One M5 x 0.8 screw in each terminal of our breaker has to clamp a wire in front of a copper bar and a comb busbar pin behind it. This part carries the screw's thread and passes its pull round the bar to the pin.

Zero is the bar's front face. The bar is 8 x 1.5 mm, the pin behind it 4 x 1.5 mm. In front, a pressure plate 8.2 mm wide and 1 mm thick is driven by the screw. Fully open, it leaves 7.6 mm for the wire, and the underside of the screw's head stands at 23.8 mm. The plate must be able to close 9.4 mm relative to this part.

It floats in a plastic shaft 13.4 mm wide and 9.2 mm along the wire, whose back is at −5.4 mm; the screw's axis is 0.5 mm off its middle, towards the case's end. Tightening to 2.5 N m pulls about 2500 / (0.2 × 5) = 2500 N. Quantity: 2,000,000 a year.

A closed loop around the bar turns the screw's push on the wire into a pull on the pin. I fold it from one strip of DC01 steel, 9 mm wide and 2 mm thick, in a progressive die, then tap and case-harden it.

The two ends lap at the front and are tapped together. That gives 4 mm of thread, five pitches; a single layer would give two and a half.

Inside, the loop is 9 mm wide, so it passes the 8 mm bar freely. Its back web stands 1.8 mm behind the bar, enough for the 1.5 mm pin. The front layers start at 8.9 mm, just clear of the open plate, and end at 12.95 mm, which leaves the screw its run. Outside it is 13 mm wide.

The sides carry little: 1250 / (2 × 9) = 69 MPa. There are two weak places. The back web over a pin sees 2500 × (11/4 − 4/8) / 6 = 940 MPa if the corners give no support. The front keeps only 4 mm of each layer beside the thread: 2500 × (11/4 − 5/8) / (2 × 4 × 2² / 6) = 1000 MPa on the same terms, even if both layers share the load evenly. Both need a torque test.

The part in FreeCAD (millimetres):

```python
"""Clamp frame. Its ends lap at the front, and are tapped M5 together: 4 of thread, as in a nut of DIN 934, then case-hardened.

X points forward, and Z along the wire, away from the case's end. In the path below, the bar's front face is at X = 16.
The solid's own origin is at the path's first point, 9.9 in front of that face and 3.7 to the side of the screw's axis.
"""

import FreeCAD as App
import Part
from FreeCAD import Vector

screw_y = 8.7
screw_d = 5
bar_x = 15.25
bar_t = 1.5
comb_gap = 1.8
bar_back = bar_x - bar_t / 2
frame_t = 2
frame_w = 9
frame_y = 9.2
frame_back = bar_back - comb_gap - frame_t / 2
frame_path = [(25.9, -3.7), (25.9, 5.5), (frame_back, 5.5), (frame_back, -5.5), (27.95, -5.5), (27.95, 5)]
frame_r = 0.5  # inside radius, in thicknesses


def strip(path, t, width, r):
    """Strip bent along a centre line, with its origin at the first point."""
    # All bends are right angles to the left
    x0, y0 = path[0]
    centre = [Vector(x - x0, y - y0, -width / 2) for x, y in path]
    directions = [(b - a).normalize() for a, b in zip(centre, centre[1:])]
    sides = [Vector(-d.y, d.x, 0) * (t / 2) for d in directions]
    offsets = [sides[0]] + [a + b for a, b in zip(sides, sides[1:])] + [sides[-1]]
    inside = [p + o for p, o in zip(centre, offsets)]
    outside = [p - o for p, o in zip(centre, offsets)]

    outline = Part.makePolygon(inside + outside[::-1] + inside[:1])
    s = Part.Face(outline).extrude(Vector(0, 0, width))
    for corners, radius in ((inside[1:-1], r * t), (outside[1:-1], (r + 1) * t)):
        middles = [c + Vector(0, 0, width / 2) for c in corners]
        edges = [e for e in s.Edges if any((e.CenterOfMass - m).Length < 1e-4 for m in middles)]
        s = s.makeFillet(radius, edges)
    return s


frame = strip(frame_path, frame_t, frame_w, frame_r)
screw_hole = Part.makeCylinder(
    screw_d / 2,
    4 * frame_t,
    Vector(-2 * frame_t, -frame_path[0][1], screw_y - frame_y),
    Vector(1, 0, 0),
)

result = frame.cut(screw_hole)
Part.show(result)
```
